A ring crimper's left handle is also a short link that forces a jaw tail outward. Its datum is the 9 mm centre pivot, with x away from the tool's middle and y toward the hand. The jaw tail, forged 9 mm thick, turns on a 9 mm pivot at (27, 1). The right handle's ears, 15 mm across outside and 8.5 mm in radius, turn on the centre pivot inside this handle. A stop at x = 0, y = 49 meets the right handle when closed. A push-on grip needs a shank 15 mm thick with its back at x = 40.5 and its inner edge tapering at 4.2° to x = 33.75 at y = 234. The grip has windows for 0.7 mm catches from y = 149, 161 and 173. The link carries 13.7 kN in compression; the hand pushes with 350 N at y = 211. We need 20,000 a year, for damp sites.

I fold the handle from 2.5 mm C45 sheet in a progressive die and harden it to 42 HRC. The channel is 10 mm wide inside, which clears the rough tail by 0.5 mm a side and gives the 15 mm shank. The inside bend radius is 3.75 mm, 1.5 thicknesses.

At the centre pivot the walls must pass outside the right handle's ears. Each is joggled outward by 2.8 mm: one sheet thickness and 0.3 mm of room. The joggle lies between the two pivots, in the line of the 13.7 kN, so it bends as well as being squeezed. It is the most stressed place, near 1,040 MPa by my estimate, and needs testing.

A round lobe forms the closing stop. The barbs are cut in the free edges of the walls, sloped toward the end so that the grip slides on and catches. The pivot holes are drilled in line after folding, then honed. Bare C45 would rust on damp sites, so I blacken the handle after honing and oil it; the oil must be renewed in use. The lobe also has a 4.5 mm hole.

The model, in FreeCAD:

```python
"""Left handle. The centre pivot lies at (0, -53), and y points away from the hand."""

import FreeCAD as App
import Part
from FreeCAD import Vector
from math import acos, atan2, copysign, cos, dist, pi, radians, sin, tan

EAR_X = 27
TAIL_Y = -54
PIVOT_D = 9
PAST_CENTRE = 1  # keeps the tool shut
CENTRE_Y = TAIL_Y + PAST_CENTRE
JAW_T = 14
SHEET, BEND_R, INSIDE = 2.5, 3.75, 10  # the channel has room for a tail as forged
WALL_Z = INSIDE / 2 + SHEET
SPINE_X, SHOULDER_Y, TAIL_EAR_R, CENTRE_EAR_R, NECK_X, NECK_R = 40.5, -65, 9, 8.5, 36.5, 2.5
FOLD_X = SPINE_X - SHEET - BEND_R
SHANK_END, SHANK_X, SHANK_TAPER = -287, 33.75, 4.2  # the steel runs on under the whole hand
BARBS, BARB_H, BARB_L = (-202, -214, -226), 0.7, 4  # teeth on the shank's edges that keep the grip on
LOBE_Y, LOBE_R, LOBE_HOLE_X, LOBE_HOLE = -102, 9.5, 6.5, 4.5
JOGGLE, JOGGLE_ANGLE, JOGGLE_SLANT, JOGGLE_FROM = SHEET + 0.3, 30, 25, 19
JOGGLE_FLAT = (JOGGLE - (2 * BEND_R + SHEET) * (1 - cos(radians(JOGGLE_ANGLE)))) / sin(radians(JOGGLE_ANGLE))


def shank_edge(y):
    return SHANK_X - (y - SHANK_END) * tan(radians(SHANK_TAPER))


HANDLE = [(SHANK_X, SHANK_END, 0), (SPINE_X, SHANK_END, 0), (SPINE_X, SHOULDER_Y, 0), (NECK_X, SHOULDER_Y + NECK_R, -NECK_R),
          (EAR_X, TAIL_Y, TAIL_EAR_R), (13.5, -32.5, -15.5), (0, CENTRE_Y, CENTRE_EAR_R), (-18, -84, -26.5), (-1, -82.5, -9.5),
          (LOBE_R, LOBE_Y, LOBE_R), (-15, -143, -38),
          *[p for y in BARBS for p in ((shank_edge(y), y, 0), (shank_edge(y) - BARB_H, y, 0), (shank_edge(y - BARB_L), y - BARB_L, 0))]]


def outline(rounds):
    """A profile bounded by arcs and the straight lines that touch them."""
    lines = []
    for (x0, y0, r0), (x1, y1, r1) in zip(rounds, rounds[1:] + rounds[:1]):
        a = atan2(y1 - y0, x1 - x0) - acos((r0 - r1) / dist((x0, y0), (x1, y1)))
        lines.append((Vector(x0 + r0 * cos(a), y0 + r0 * sin(a), 0), Vector(x1 + r1 * cos(a), y1 + r1 * sin(a), 0), a))
    edges = []
    for (x, y, r), (start, end, a), (_, before, a_before) in zip(rounds, lines, lines[-1:] + lines[:-1]):
        if r:
            # hollow rounds turn clockwise
            side = copysign(1, r)
            middle = a_before + side * ((side * (a - a_before)) % (2 * pi)) / 2
            edges.append(Part.Arc(before, Vector(x + r * cos(middle), y + r * sin(middle), 0), start).toShape())
        edges.append(Part.makeLine(start, end))
    return Part.Face(Part.Wire(edges))


# the stretch along the spine where the sheet is folded
FOLD_END = SHOULDER_Y + NECK_R + SHANK_END
fold_zone = Part.makeBox(SPINE_X, -SHANK_END, 2 * JAW_T, Vector(FOLD_X, FOLD_END, -JAW_T))


def bent_sheet(face):
    """The sheet on a bend, with its edges square to the face."""
    axis = face.Surface.Axis
    centre = face.Surface.Center
    centre = centre + axis * (face.CenterOfMass - centre).dot(axis)
    corners = [v.Point for v in face.Vertexes]

    def spread(point, height):
        """Moves a point along its radius to a level at this height from the axis."""
        foot = centre + axis * (point - centre).dot(axis)
        arm = point - foot
        return foot + arm * (height / abs(arm.z))

    # a block with radial sides, from within the bend to beyond it
    levels = (0.8 * BEND_R, 2 * BEND_R)
    rims = ([], [])
    for edge in face.Edges:
        points = edge.discretize(Number=9)
        for i in (0, -1):
            points[i] = min(corners, key=points[i].distanceToPoint)
        for rim, height in zip(rims, levels):
            moved = [spread(p, height) for p in points]
            if isinstance(edge.Curve, Part.Line):
                rim.append(Part.makeLine(moved[0], moved[-1]))
            else:
                curve = Part.BSplineCurve()
                curve.interpolate(Points=moved, Parameters=[i / 8 for i in range(9)])
                rim.append(curve.toShape())
    sides = [Part.makeRuledSurface(a, b) for a, b in zip(*rims)]
    caps = [Part.Face(Part.Wire(Part.sortEdges(rim)[0])) for rim in rims]
    block = Part.Solid(Part.Shell(sides + caps))

    start = centre - axis * SPINE_X
    ring = Part.makeCylinder(BEND_R + SHEET, 2 * SPINE_X, start, axis).cut(
        Part.makeCylinder(BEND_R, 2 * SPINE_X, start, axis)
    )
    return ring.common(block)


def flat_sheet(face):
    """The sheet on a flat face."""
    normal = face.Surface.Axis
    return face.extrude(normal * copysign(SHEET, normal.z))


def handle_wall():
    """The front wall, from the fold to the ears."""
    slant, bend = radians(JOGGLE_SLANT), radians(JOGGLE_ANGLE)
    way = Vector(-cos(slant), sin(slant), 0)
    across = way.cross(Vector(0, 0, 1))
    origin = Vector(0, CENTRE_Y, INSIDE / 2) - way * JOGGLE_FROM + across * SHANK_END

    def at(x, z):
        return origin + way * x + Vector(0, 0, z)

    # the room under the wall, with the joggle on its top
    outer_r = BEND_R + SHEET
    x1, z1 = outer_r * sin(bend), outer_r * (1 - cos(bend))
    x2, z2 = x1 + JOGGLE_FLAT * cos(bend), z1 + JOGGLE_FLAT * sin(bend)
    x3, z3 = x2 + BEND_R * sin(bend), z2 + BEND_R * (1 - cos(bend))
    rest = Part.makePolygon([
        at(x3, z3),
        at(x3 + SPINE_X, z3),
        at(x3 + SPINE_X, -INSIDE),
        at(SHANK_END, -INSIDE),
        at(SHANK_END, 0),
        at(0, 0),
    ])
    profile = Part.Wire([
        Part.Arc(at(0, 0), at(outer_r * sin(bend / 2), outer_r * (1 - cos(bend / 2))), at(x1, z1)).toShape(),
        Part.makeLine(at(x1, z1), at(x2, z2)),
        Part.Arc(at(x2, z2), at(x3 - BEND_R * sin(bend / 2), z3 - BEND_R * (1 - cos(bend / 2))), at(x3, z3)).toShape(),
        *rest.Edges,
    ])
    room = Part.Face(profile).extrude(across * (-2 * SHANK_END))
    inner = outline(HANDLE).extrude(Vector(0, 0, JAW_T)).cut(fold_zone).common(room)

    # only the faces on top stay clear of z = 0
    top = [face for face in inner.Faces if face.BoundBox.ZMin > INSIDE / 4]
    sheets = [flat_sheet(face) if isinstance(face.Surface, Part.Plane) else bent_sheet(face) for face in top]
    return sheets[0].multiFuse(sheets[1:], 1e-5).removeSplitter()


def rounded_bar(x, z, r):
    """A bar along y, with half its width and height given, and its long edges rounded."""
    bar = Part.makeBox(2 * x, -SHANK_END, 2 * z, Vector(-x, FOLD_END, -z))
    return bar.makeFillet(r, [e for e in bar.Edges if abs(e.tangentAt(e.FirstParameter).y) > 0.9])


def pin(x, y, d):
    return Part.makeCylinder(d / 2, 2 * JAW_T, Vector(x, y, -JAW_T))


def folded():
    """A handle's U, with the holes that both handles have."""
    wall = handle_wall()
    bore = rounded_bar(SPINE_X - SHEET, INSIDE / 2, BEND_R)
    blank = outline(HANDLE).translated(Vector(0, 0, -JAW_T)).extrude(Vector(0, 0, 2 * JAW_T))
    fold = rounded_bar(SPINE_X, WALL_Z, BEND_R + SHEET).cut(bore).common(fold_zone).common(blank)
    pivot = pin(0, CENTRE_Y, PIVOT_D)
    lobe_hole = pin(LOBE_HOLE_X, LOBE_Y, LOBE_HOLE)
    back_wall = wall.mirror(Vector(0, 0, 0), Vector(0, 0, 1))
    return fold.multiFuse([wall, back_wall]).cut(pivot).cut(lobe_hole)


channel = folded()
tail_pivot = pin(EAR_X, TAIL_Y, PIVOT_D)

result = channel.cut(tail_pivot).removeSplitter()
Part.show(result)
```
